A small servo needs a printed identification on its front face, for 20,000 units a year.
- The face is black glass-filled plastic, 24 mm wide with 0.5 mm rounded edges.
- Measured from the output axis, a round boss takes up the first 6.4 mm. The face is flat up to 25.5 mm, then curves away.
- The flat has a moulded recess for the identification, 0.2 mm deep and 17.6 mm wide, from 8.1 to 25.3 mm. Its near edge is hollowed to a 10.6 mm radius about the axis, and its corners are rounded to 0.7 mm.
- A wheel turns above the face, its 14.4 mm hub at 2.5 mm and the rest at 5 mm or more, so nothing may lift or curl.
- Users handle the unit, and it lives on dusty indoor floors.
- It has to go on by hand in one movement, the right way round.

Self-adhesive PET film, 0.2 mm thick, takes print and handling, and a machined die blanks it in one stroke. Such a die holds ±0.1 mm, so the widest label is 17.5 mm and still drops into the 17.6 mm recess. A steel-rule die is cheaper, but its ±0.25 mm could make the label 17.65 mm wide, and its edge would ride up on the face.

The label is 17.4 mm wide and runs from 8.2 to 25.2 mm from the output axis. It stops 0.3 mm before the face begins to curve, so the film never has to bend and has no reason to peel there. The edge toward the output is hollowed to a 10.7 mm radius about the axis, which keeps it 4.3 mm clear of the boss and shows the operator which way round it goes. All corners are rounded to 0.6 mm, because a sharp corner lifts first. The label has 0.1 mm to spare all round in its recess and lies flush with the face, so no raised edge is left for a finger to catch.

The part in CadQuery (millimetres):

```python
"""Label."""

import math

import cadquery as cq

LABEL_W, LABEL_END_X, LABEL_HOLLOW_R, LABEL_START_X, LABEL_R, LABEL_T = 17.4, 25.2, 10.7, 8.2, 0.6, 0.2

hollow_y = math.sqrt(LABEL_HOLLOW_R**2 - LABEL_START_X**2)

label = (
    cq.Workplane("XY")
    .moveTo(LABEL_START_X, -hollow_y)
    .lineTo(LABEL_START_X, -LABEL_W / 2)
    .lineTo(LABEL_END_X, -LABEL_W / 2)
    .lineTo(LABEL_END_X, LABEL_W / 2)
    .lineTo(LABEL_START_X, LABEL_W / 2)
    .lineTo(LABEL_START_X, hollow_y)
    .threePointArc((LABEL_HOLLOW_R, 0), (LABEL_START_X, -hollow_y))
    .close()
    .extrude(LABEL_T)
    .edges("|Z")
    .fillet(LABEL_R)
)

result = label
```
